We need a weather cover for the top of a spraying drone's hub, 100 a year. It lives in sun, rain, rotor wash and spray, and comes off for service.

Datum: the hub's axis and the roof plate's top; y points to the rear. The plate is an octagon, 333 mm from axis to flats. Electronics and leads fill x ±125, y -145 to 60, up to 55 mm, and on to y = 92 up to 25 mm. Five M4 threads stand on a 294 mm radius at 0, 45, 90, 135 and 180 degrees from x, with seats 2 mm above the plate. A foam strip under the rim may be squeezed to 2 mm.

Eight arms stand upright when folded, at 22.5 degrees and every 45 degrees on. Each is 60 mm round with its axis at 248 mm, and a 40 mm wide lug reaches out to 294 mm. An antenna mast with a 14 mm neck rises at y = -282; its 20 mm shoulder seals down onto the cover 13 mm above the plate. Stay below 110 mm, under the antenna.

A hundred large, thin covers a year suit vacuum forming over a single raised tool. ASA stands sunlight without paint, and I start from a 2 mm wall.

The crest is about 87 mm above the foot, which clears the electronics and stays under the antenna. Flat facets shape the dome. Eight hollows, 42 mm in radius about the folded arms' axes, leave 12 mm round each arm and widen outward for the lug. Everything has to lift off the tool, so the rim leans by 5 degrees and the hollows by 3, and the upper edges are rounded.

At each screw a dimple comes down to the level of the foot. The screw then clamps the sheet onto its solid seat, and the rim squeezes the foam by a set amount however hard the screw is turned. At the front the dome steps back round the mast and leaves the flat rim, 11 mm above the foot, for the seal. Its hole is 15.5 mm, for easy fitting over the neck.

The model, in CadQuery:

```python
"""Canopy. Its foot lies on z = 0, which is 2 mm above the roof plate's top."""

import math
import cadquery as cq

ARMS = 8
ARM_STEP = 360 / ARMS
HINGE_R = 218
PIN_Z = 30
CANOPY_WALL, CANOPY_APOTHEM, RIM_Z, SKIRT_Z, CANOPY_DRAFT, CREST_Z, DOME_EDGE_R = 2, 332, 11, -8, 5, 100, 8
DOME_FACETS = [((0, -314, 11), 38, -90), ((0, 264, 11), 22, 90), ((236, -95, 11), 42, 5), ((-236, -95, 11), 42, 175),
               ((216, -216, 11), 58, -45), ((-216, -216, 11), 58, -135), ((188, 188, 11), 26, 45), ((-188, 188, 11), 26, 135),
               ((0, -215, 87), 6, 55), ((0, -215, 87), 6, 125)]
SCALLOP_R, SCALLOP_MOUTH, SCALLOP_DRAFT, MAST_Y, SCALLOP_EDGE_R, MAST_SCALLOP_R = 42, 60, 3, -282, 4, 34
DIMPLE_R, DIMPLE_D, DIMPLE_WAYS = 294, 14, (0, 45, 90, 135, 180)
MAST_HOLE = 15.5
CLEAR = {3: 3.4, 4: 4.5, 5: 5.5, 6: 6.6, 8: 9}


def sin(degrees):
    return math.sin(math.radians(degrees))


def cos(degrees):
    return math.cos(math.radians(degrees))


def tan(degrees):
    return math.tan(math.radians(degrees))


def polar(radius, angle):
    return radius * cos(angle), radius * sin(angle)


def facet(point, slope, way, inset=0):
    """A plane through a point that falls by slope toward a compass direction; its normal points out of the body."""
    normal = cq.Vector(*polar(sin(slope), way), cos(slope))
    return cq.Plane(cq.Vector(*point) - normal * inset, xDir=(-sin(way), cos(way), 0), normal=normal)


def is_crease(edge, solid):
    """Whether two faces meet at an angle at the edge."""
    middle = edge.positionAt(0.5)
    normals = [face.normalAt(middle) for face in edge.ancestors(solid, "Face").Faces()]
    return math.degrees(normals[0].getAngle(normals[-1])) > 3


DIMPLES = [polar(DIMPLE_R, way) for way in DIMPLE_WAYS]


def scallop(inset):
    """The hollow that a raised arm stands in, along +x."""
    centre, radius, far = HINGE_R + PIN_Z, SCALLOP_R + inset, 380
    flare = math.degrees(math.atan((SCALLOP_MOUTH - SCALLOP_R) / 100))
    x, y = centre - radius * sin(flare), radius * cos(flare)
    return (
        cq.Workplane("XY", origin=(0, 0, SKIRT_Z))
        .moveTo(x, y)
        .threePointArc((centre - radius, 0), (x, -y))
        .lineTo(far, -y - (far - x) * tan(flare))
        .lineTo(far, y + (far - x) * tan(flare))
        .close()
        .extrude(CREST_Z - SKIRT_Z, taper=-SCALLOP_DRAFT)
    )


def scalloped(part, inset):
    """Hollows a solid of the canopy for the eight raised arms, and rounds its upper edges."""
    hollow = scallop(inset)
    for i in range(ARMS):
        part = part.cut(hollow.rotate((0, 0, 0), (0, 0, 1), (i + 0.5) * ARM_STEP))
    solid = part.val()
    return (
        part.edges()
        .filter(lambda edge: edge.BoundingBox().zmax > CANOPY_WALL + 1 and is_crease(edge, solid))
        .fillet(SCALLOP_EDGE_R - inset)
    )


def canopy_body(inset):
    """The canopy as a solid, before its skirt is trimmed: its outside, or, inset by the wall, the tool that it is formed over."""
    dome = cq.Workplane("XY", origin=(0, 0, 1)).rect(800, 800).extrude(CREST_Z - 1)
    for point, slope, way in DOME_FACETS:
        dome = dome.cut(cq.Workplane(facet(point, slope, way, inset)).rect(3000, 3000).extrude(1500))
    dome = dome.edges().filter(lambda edge: edge.Center().z > CANOPY_WALL).fillet(DOME_EDGE_R - inset)
    mast_r = MAST_SCALLOP_R + inset
    dome = dome.cut(
        cq.Solid.makeCone(mast_r, mast_r + CREST_Z * tan(CANOPY_DRAFT), CREST_Z, cq.Vector(0, MAST_Y, 0))
    )

    corner_r = (CANOPY_APOTHEM - inset) / cos(ARM_STEP / 2)
    rim = (
        cq.Workplane("XY", origin=(0, 0, SKIRT_Z))
        .polyline([polar(corner_r, (i + 0.5) * ARM_STEP) for i in range(ARMS)])
        .close()
        .extrude(RIM_Z - inset - SKIRT_Z, taper=CANOPY_DRAFT)
    )
    foot = DIMPLE_D / 2 + inset * tan(30)
    for x, y in DIMPLES:  # dimples for the screws
        rim = rim.cut(
            cq.Solid.makeCone(foot, foot + RIM_Z * tan(30), RIM_Z, cq.Vector(x, y, CANOPY_WALL - inset))
        )
    return scalloped(dome, inset).union(scalloped(rim, inset))


canopy = (
    canopy_body(0)
    .cut(canopy_body(CANOPY_WALL))
    .cut(cq.Workplane("XY").rect(800, 800).extrude(2 * SKIRT_Z))
    .cut(cq.Workplane("XY").pushPoints(DIMPLES).circle(CLEAR[4] / 2).extrude(RIM_Z))
    .cut(cq.Workplane("XY").center(0, MAST_Y).circle(MAST_HOLE / 2).extrude(RIM_Z))
)

result = canopy
```
